- Outer ring of a tapered roller bearing; it passes gear-shaft thrust from 17 rollers into a housing and must lift off the rollers freely.
- All positions are from its back face, which seats on the housing shoulder. Width 19.05 mm.
- Outside diameter 88.9 mm, +0.025/0, pressed into a housing that is 0.02 to 0.07 mm smaller; shoulder open to 77 mm; fillet up to 3.3 mm.
- Rollers: half-angle 2.5°, axes at 17.5° to the bearing's axis, meeting on it 96.5 mm beyond the back face, on the shoulder's side. Their flanks bear from 105.2 to 122.0 mm from that apex.
- A cage turns inside; its outer wall is a 19.2° cone through the same apex.
- 24 kN thrust with 3 kN radial; 4.5 kN on the worst roller.
- Gear oil at 120 °C, shock from the gears.
- 200,000 a year; fine finishing must stay simple.

Lifting off freely rules out any rib, so the inside is one plain cone. The rollers set it at 17.5 + 2.5 = 20 degrees. It is straight, which keeps the finishing to a stone on the grinder, and it runs past both ends of the flanks. The cage wall, at 19.2 degrees, stays clear inside it.

Shock and a thin front call for a hard surface on a tough core: 16MnCr5, hot forged, turned, carburised, then ground on faces, outside and raceway.

The wall grows from 2.4 mm at the front to 9.3 mm at the back. The front edges get only a 0.5 mm chamfer inside and a 0.8 mm radius outside, which leaves 1.1 mm of flat face and no knife edge to crack in the quench.

At the back the outer corner is 3.3 mm, equal to the largest housing fillet. The face then bears on the shoulder from 77 to 82.3 mm across, 663 mm², at 36 MPa under 24 kN.

CAD program (OpenSCAD, mm):

```openscad
// Cup, the outer ring. Its back face is up, at z = 25.5; z = 0 is the back face of the cone, the bearing's inner ring.

$fn = 180;

OUTSIDE = 88.9;
WIDTH = 25.4; // of the cone, and of the whole bearing
WIDTH_BAND = 0.2;
CUP_WIDTH = 19.05;
HOUSING_FILLET = 3.3;
APEX = 122; // height over the cone's back face
CUP_ANGLE = 20;
CUP_BACK = WIDTH + WIDTH_BAND / 2;
CUP_FRONT = CUP_BACK - CUP_WIDTH;
CUP_BACK_CHAMFER = 1;
CUP_FRONT_CHAMFER = 0.5;
CUP_FRONT_RADIUS = 0.8;

// Radius, at height z, of a cone that opens downward from the apex.
function radius_at(angle, z) = (APEX - z) * tan(angle);

// Points of a quarter circle, counterclockwise from the start angle.
function quarter_arc(center, r, start) =
    let (steps = ceil($fn / 4))
    [for (i = [0 : steps])
        let (a = start + 90 * i / steps)
        center + r * [cos(a), sin(a)]];

front_in = radius_at(CUP_ANGLE, CUP_FRONT);
back_in = radius_at(CUP_ANGLE, CUP_BACK);

// Chamfer lengths are measured along the end faces and along the raceway
slope_r = sin(CUP_ANGLE);
slope_z = cos(CUP_ANGLE);

rotate_extrude()
    polygon(concat(
        [[front_in + CUP_FRONT_CHAMFER, CUP_FRONT]],
        quarter_arc([OUTSIDE / 2 - CUP_FRONT_RADIUS, CUP_FRONT + CUP_FRONT_RADIUS], CUP_FRONT_RADIUS, -90),
        quarter_arc([OUTSIDE / 2 - HOUSING_FILLET, CUP_BACK - HOUSING_FILLET], HOUSING_FILLET, 0),
        [
            [back_in + CUP_BACK_CHAMFER, CUP_BACK],
            [back_in + CUP_BACK_CHAMFER * slope_r, CUP_BACK - CUP_BACK_CHAMFER * slope_z],
            [front_in - CUP_FRONT_CHAMFER * slope_r, CUP_FRONT + CUP_FRONT_CHAMFER * slope_z],
        ]
    ));
```
